In a child's cycling hand, two brake fingers must swing 27.5° about a point C in the air, 1 mm behind and 27.5 mm below the axis of a 30 mm grip sleeve; this part carries them there, over the sleeve. From C, with angles up from straight back, two bearing pairs of 9 mm diameter guide it: one outside it at 53.3 mm and 58°, one inside at 35 mm and 25°. A 5 mm stop pin sits at 40.2 mm and 59°. The way through the palm is 10.6 mm wide. The fingers' straight back slopes down 16° forward, 20.8 mm from the sleeve's axis. Their pocket lies 1 to 7.8 mm under it and ends 37.5 mm ahead, with M3 holes 23.5 and 33.5 mm ahead, 4.7 mm under the back. A 3 N spring hooks on at 52.6 mm and 25°. The brake lever pulls the fingers with 73 N along a line through C, at 153°. Sixty a year, used in rain.

The sleeve and the fingers' back leave little height: where the link passes between them, only 3.6 mm remains. The 73 N acts 33 mm from that section, so a 10 mm thick link sees 73 × 33 / (10 × 3.6² / 6) = about 110 MPa. That rules out plastic and suits 7075-T6, which yields near 500 MPa. It is anodised against rain.

The tail is a curved bar with two concentric tracks, at 48.8 and 39.5 mm from C, where the bearings touch. Both are milled from plate in one set-up, since any error between them becomes play or binding. A step under the tail has a round seat that comes to rest on the stop pin.

In front, a straight tongue 6.6 mm deep fills the fingers' pocket and has two holes tapped M3. A hole of 2.5 mm in the tail's outer track, 5 mm deep, takes a necked pin for the spring.

The model, in build123d:

```python
"""Finger link."""

import functools
import math
from build123d import *

LINER_D = 30
GAP = 0.3  # between the link and the sleeve
FINGER_SLOPE = 16
FINGER_BACK = 20.8
FINGER_SCREWS = (23.5, 33.5)
FINGER_SCREW_UNDER = 4.7
LINK_CENTRE = (1, -27.5)
FINGER_TRAVEL = 27.5  # 26 degrees pull the lever home, and the rest is for play and give
LINK_T, LINK_COVER, LINK_DEPTH, LINK_TIP, LINK_TIP_R = 10, 1, 6.6, 37.5, 2
LINK_OUT, LINK_IN, LINK_END, LINK_END_R = 48.8, 39.5, 21, 1  # the tail's two tracks about the centre, and the angle at which it ends
KEEPER_ANGLE = 59
KEEPER_D = 5
PIN_D = 3
PIN_PLAY = 0.1
TAIL_PIN_D = 2.5
TAIL_PIN_DEPTH = 5
TAIL_PIN_ANGLE = 25


def polar(r, angle):
    return r * math.cos(math.radians(angle)), r * math.sin(math.radians(angle))


def off(point, r, angle):
    x, y = polar(r, angle)
    return point[0] + x, point[1] + y


def on_finger(ahead, under):
    """A point of the hand's side view, ahead of the grip along the fingers, and under their back."""
    (ax, az), (ux, uz) = polar(ahead, 180 + FINGER_SLOPE), polar(FINGER_BACK - under, 90 + FINGER_SLOPE)
    return ax + ux, az + uz


def outline(points, plane=Plane.XZ):
    """A closed outline; a third number rounds that corner."""
    with BuildSketch(plane) as sketch:
        Polygon(*[p[:2] for p in points], align=None)
        for x, y, radius in (p for p in points if len(p) == 3):
            fillet(sketch.vertices().sort_by_distance((x, y, 0))[0], radius)
    return sketch.sketch


def sector(plane, inner, outer, start, end, centre=(0, 0)):
    with BuildSketch(plane) as sketch:
        with BuildLine():
            arcs = [CenterArc(centre, r, start, end - start) for r in (inner, outer)]
            Line(arcs[0] @ 0, arcs[1] @ 0)
            Line(arcs[0] @ 1, arcs[1] @ 1)
        make_face()
    return sketch.sketch


def arc_slot(plane, r, width, start, end, centre=(0, 0)):
    with BuildSketch(plane) as sketch:
        with BuildLine(mode=Mode.PRIVATE):
            path = CenterArc(centre, r, start, end - start)
        SlotArc(path, width)
    return sketch.sketch


def radial(angle, z, r=0):
    """A plane that looks outward at that angle, with its X along the axis."""
    return Plane(origin=(*polar(r, angle), z), x_dir=(0, 0, 1), z_dir=(*polar(1, angle), 0))


LINK_NECK = math.hypot(*LINK_CENTRE) + LINER_D / 2 + GAP  # the inner radius where the link passes over the grip
TAIL_PIN = Plane(Pos(LINK_CENTRE) * radial(TAIL_PIN_ANGLE, LINK_T / 2, LINK_OUT).location)  # the mouth of its hole, in the link's own frame
FINGER_SCREW_PLACES = [on_finger(ahead, FINGER_SCREW_UNDER) for ahead in FINGER_SCREWS]


def grip_sweep(plane):
    """What the sleeve sweeps, as seen from the fingers, while they draw in."""
    start = math.degrees(math.atan2(-LINK_CENTRE[1], -LINK_CENTRE[0]))
    return arc_slot(plane, math.hypot(*LINK_CENTRE), LINER_D + 2 * GAP, start, start + FINGER_TRAVEL, LINK_CENTRE)


def link_outline():
    """The origin is the sleeve's axis, with X back and Y up. A straight tongue for the fingers, and a curved tail whose step rests on the stop pin."""
    top = LINK_COVER + PIN_PLAY
    low = top + LINK_DEPTH
    seat_r = KEEPER_D / 2 + PIN_PLAY
    seat_angle = KEEPER_ANGLE + math.degrees(PIN_PLAY / (LINK_NECK - seat_r))
    with BuildSketch() as sketch:
        add(sector(Plane.XY, LINK_NECK, LINK_OUT, LINK_END, 90 + FINGER_SLOPE, LINK_CENTRE))
        add(sector(Plane.XY, LINK_IN, LINK_OUT, LINK_END, seat_angle, LINK_CENTRE))
        with Locations(Pos(off(LINK_CENTRE, LINK_NECK - 2 * seat_r, seat_angle))):
            SlotCenterToCenter(2 * seat_r, 2 * seat_r, rotation=seat_angle, mode=Mode.SUBTRACT)
        add(outline([on_finger(LINK_TIP, -5), on_finger(-20, -5), on_finger(-20, top), on_finger(LINK_TIP, top)], Plane.XY), mode=Mode.SUBTRACT)
        add(outline([on_finger(0, top), (*on_finger(LINK_TIP, top), LINK_TIP_R), (*on_finger(LINK_TIP, low), LINK_TIP_R), on_finger(0, low)], Plane.XY))
        add(grip_sweep(Plane.XY), mode=Mode.SUBTRACT)
        fillet(sketch.vertices().sort_by(Axis.Y)[:2], LINK_END_R)
    return sketch.sketch


@functools.cache
def make_finger_link():
    with BuildPart() as link:
        extrude(link_outline(), LINK_T)
        with Locations(*FINGER_SCREW_PLACES):
            Hole(PIN_D / 2)
        with Locations(TAIL_PIN):
            add(drilled(TAIL_PIN_D, TAIL_PIN_DEPTH), mode=Mode.SUBTRACT)
    return link.part


def drilled(d, depth):
    """A drilled hole from Z = 0 down, to the full diameter's depth, with its point."""
    point = d / 2 / math.tan(math.radians(59))
    with BuildPart() as hole:
        revolve(outline([(0, 1), (d / 2, 1), (d / 2, -depth), (0, -depth - point)]), Axis.Z)
    return hole.part


result = make_finger_link()
```
